- Holds the main bearing of a press crank in its wall. This bearing alone locates the crank lengthwise.
- The bearing is a spherical roller bearing, 85 × 150 × 36. It sits in a 150 bore from the back of a 50 mm wall, flush with that face. Its outer ring's side face reaches inward to 132 diameter.
- A lock nut, 110 outside and 18 high, turns with the crank directly behind the bearing. It is already on when the retainer is fitted from behind.
- Load to design for: 88 kN across the crank pin's axis. Friction of 0.1 along the pin can turn that into 88 × 0.1 = 9 kN lengthwise, either way, 150 times a minute.
- Oil mist, closed housing.
- Two cranks a machine, 80 pieces a year.

A flat ring over the joint between bearing and wall is not enough by itself, because both faces are flush only in nominal size: the bearing may be up to 0.2 mm narrower than 36. Without a shim, the ring would then rest on the wall alone, and the 9 kN would knock the outer ring to and fro by that 0.2 mm.

So before the retainer goes on, the fitter measures how far the outer ring lies below the wall's face, and lays a shim ring of steel foil on it, 139 inside and 149 outside, 0.05 to 0.1 mm thicker than that depth. Foil in steps of 0.05 mm always has such a thickness, and grease holds the shim until the retainer is on. Drawing the retainer down by 0.1 mm over the 13 mm to the screws bends it with 210,000 × 0.1/13 × 6/82 = 118 N/mm², which C45 carries. The retainer then rests on the shim and on its own rim, 10 mm outside the screws. With its four screws, of class 12.9, tightened to 20 kN each, it presses on the shim with 4 × 20 × 10/23 = 35 kN, so the 9 kN can't shift the bearing.

Its bore of 138 covers 6 mm of the outer ring and passes the 110 lock nut with 14 mm to spare on each side, so the ring goes on last and never touches what turns.

Four M8 screws sit on a circle of 170. That leaves 6 mm of wall between their threads and the bearing's bore. The outside, 190, leaves 5.5 mm beyond the screw holes.

The push acts about 13 mm inside the screws and tries to turn the ring's section over: 9 kN × 13 mm/2π = 18.6 N m. At 12 mm thick the section through a screw hole resists with 17 × 12²/6 = 408 mm³, so this gives 46 N/mm². Bending between the screws more than doubles it, which C45 carries.

It is turned from thick tube, since from solid bar over half of the disc would become chips, then drilled in a jig and blackened.

The part in build123d (millimetres):

```python
"""Crank retainer."""

import math
from build123d import *

def polar(radius, angle, about=(0, 0)):
    return (about[0] + radius * math.cos(math.radians(angle)), about[1] + radius * math.sin(math.radians(angle)))


def circle_of(diameter, count, start=45, about=((0, 0),)):
    return [polar(diameter / 2, start + 360 * k / count, centre) for centre in about for k in range(count)]


CLEAR = {4: 4.5, 5: 5.5, 6: 6.6, 8: 9, 10: 11, 12: 13.5, 16: 17.5, 20: 22}
CRANK_BEARING = (85, 150, 36)  # 22217
WIRE_HEIGHT = 1350
RETAINER_D, RETAINER_T, RETAINER_PCD = 190, 12, 170
HIGH = (Align.CENTER, Align.CENTER, Align.MAX)
CUT = Mode.SUBTRACT
FACING = {"+Z": (0, 0, 0), "-Z": (180, 0, 0), "+X": (0, 90, 0), "-X": (0, -90, 0), "+Y": (-90, 0, 0), "-Y": (90, 0, 0)}


def on(side, level, points=((0, 0),)):
    """Places on the face that looks toward side; the points give the other two coordinates in the order x, y, z."""
    k = "XYZ".index(side[1])
    return [Location((*p[:k], level, *p[k:]), FACING[side]) for p in points]


def turned(profile, mode=Mode.ADD, roots=()):
    """A profile of (diameter, z) or (diameter, z, chamfer), revolved about z; roots are its corners that have a radius."""
    with BuildSketch(Plane.XZ) as section:
        Polygon(*[(p[0] / 2, p[1]) for p in profile], align=None)
        for d, z, size in (p for p in profile if len(p) > 2):
            chamfer(section.vertices().sort_by_distance((d / 2, z, 0))[0], size)
        for d, z, radius in roots:
            fillet(section.vertices().sort_by_distance((d / 2, z, 0))[0], radius)
    revolve(section.sketch, Axis.Z, mode=mode)


def lathed(start, *steps, bore=0, edge=1, root=0, fillets=()):
    """A turned piece from z = start up through steps of (diameter, z at its end), round a bore that may have steps too.
    Each outside corner has the chamfer that fits on it, and each relief the radius root; fillets are (diameter, z, radius)."""
    def wall(rows):
        return [(d, z) for (d, end), begin in zip(rows, [start, *[row[1] for row in rows]]) for z in (begin, end)]

    ring = wall(steps) + wall(bore if isinstance(bore, list) else [(bore, steps[-1][1])])[::-1]
    spots, profile = [Vector(d / 2, z) for d, z in ring], []
    for corner, a, b, c in zip(ring, spots[-1:] + spots, spots, spots[1:] + spots[:1]):
        sizes = [size for size in (edge, 1, 0.5) if size <= min(edge, 0.7 * ((b - a).length - root), 0.7 * ((c - b).length - root))]
        profile.append((*corner, *sizes[:1]) if corner[0] and (b - a).cross(c - b).Z > 0 else corner)
    reliefs = [(d, z, root) for before, (d, end), after in zip(steps, steps[1:], steps[2:]) if root and d < min(before[0], after[0]) for z in (before[1], end)]
    turned(profile, roots=[*reliefs, *fillets])


def bored(places, d, depth):
    with Locations(*places):
        Cylinder(d / 2, depth, align=HIGH, mode=CUT)


def facing_front(y):
    return Location(Plane.XZ.offset(-y))


def wall(x=0, y=0, z=0, turn=0):
    return facing_front(0) * Pos(x, WIRE_HEIGHT + y, z) * Rot(0, 0, turn)


# Its flat face presses on the bearing through a shim, fitted to the depth of the outer ring in the wall
with BuildPart() as ring:
    lathed(-RETAINER_T, (RETAINER_D, 0), bore=CRANK_BEARING[1] - 12)
    bored(on("+Z", 0, circle_of(RETAINER_PCD, 4)), CLEAR[8], RETAINER_T)

result = ring.part
```
